- Shuts the underside of a robot's hollow base against dust, and anchors the cable bundle inside.
- Datum: centre of the cover's top face, z = 0, which lies on the base's seat; x runs along the bundle.
- Base: a recess 574 mm across, with its seat 12 mm above the floor; six M6 threads on a 556 mm circle, the first at -10°. A foam ring, 538 by 516 mm, lies in a rebate of the seat.
- Two clips, each 15 mm wide, hold the 40 mm bundle above the cover. Their M6 screws stand at x = 148 and 164, y = -29.
- Load: the bundle's pull as the arm turns half round each way.
- Nothing may reach below the floor face.
- 120 a year.

The recess leaves 12 mm for sheet and screw heads together. With 4 mm of S235 and M6 cap heads of 6 mm I use 10, so the base still stands on its feet.

The same 4 mm gives the clips four full threads, tapped straight into the sheet. Nobody can reach a nut under a robot that is bolted down, so the clips have to come off from above.

The disc is laser cut, 572 mm across, 1 mm smaller all round than the recess. Six 6.6 mm holes are cut with it; only the clips' two holes are drilled and tapped afterwards. It stays flat, with no bend or rib: the seat carries it all round, and the foam takes up what unevenness is left. Powder coating keeps rust off the face that lies near a washed floor.

The part in FreeCAD (millimetres):

```python
"""Base cover. Its top lies on the base's seat at z = 0, and carries the two clips that hold the cable bundle against its twist as the arm turns."""

import math
import FreeCAD as App
import Part
from FreeCAD import Vector

METRIC = {3: (0.5, 3.4, 6.5), 4: (0.7, 4.5, 8), 5: (0.8, 5.5, 10), 6: (1, 6.6, 11), 8: (1.25, 9, 15), 10: (1.5, 11, 18), 12: (1.75, 13.5, 20), 16: (2, 17.5, 26)}


class Ring:
    """Screws evenly spaced on a circle. A crowded one has one place more, for its dowel."""

    def __init__(self, circle, count, size, length, start=0, crowded=False):
        self.circle = circle
        self.count = count
        self.size = size
        self.length = length
        self.start = start
        self.crowded = crowded

    def place(self, k):
        return polar(self.circle / 2, self.start + 360 * k / (self.count + self.crowded))

    @property
    def spots(self):
        return [self.place(k) for k in range(self.count)]


PANEL_T = 4
COVER_D = 572
COVER_SCREWS = Ring(556, 6, 6, 14, -10)
CLIP_REACH = 9
CLIP_SCREW = 6
BASE_BUNDLE = 40
BASE_BEND = 140
BASE_CLIP_AT = (BASE_BEND + 8, BASE_BEND + 24)


def polar(radius, angle):
    return radius * math.cos(math.radians(angle)), radius * math.sin(math.radians(angle))


def holes(diameter, spots):
    return [Part.makeCylinder(diameter / 2, PANEL_T + 2, Vector(x, y, -PANEL_T - 1)) for x, y in spots]


BASE_CLIP_SCREWS = [(x, -BASE_BUNDLE / 2 - CLIP_REACH) for x in BASE_CLIP_AT]

cover = Part.makeCylinder(COVER_D / 2, PANEL_T, Vector(0, 0, -PANEL_T))
cover = cover.cut(holes(METRIC[COVER_SCREWS.size][1], COVER_SCREWS.spots) + holes(CLIP_SCREW, BASE_CLIP_SCREWS))

result = cover
Part.show(result)
```
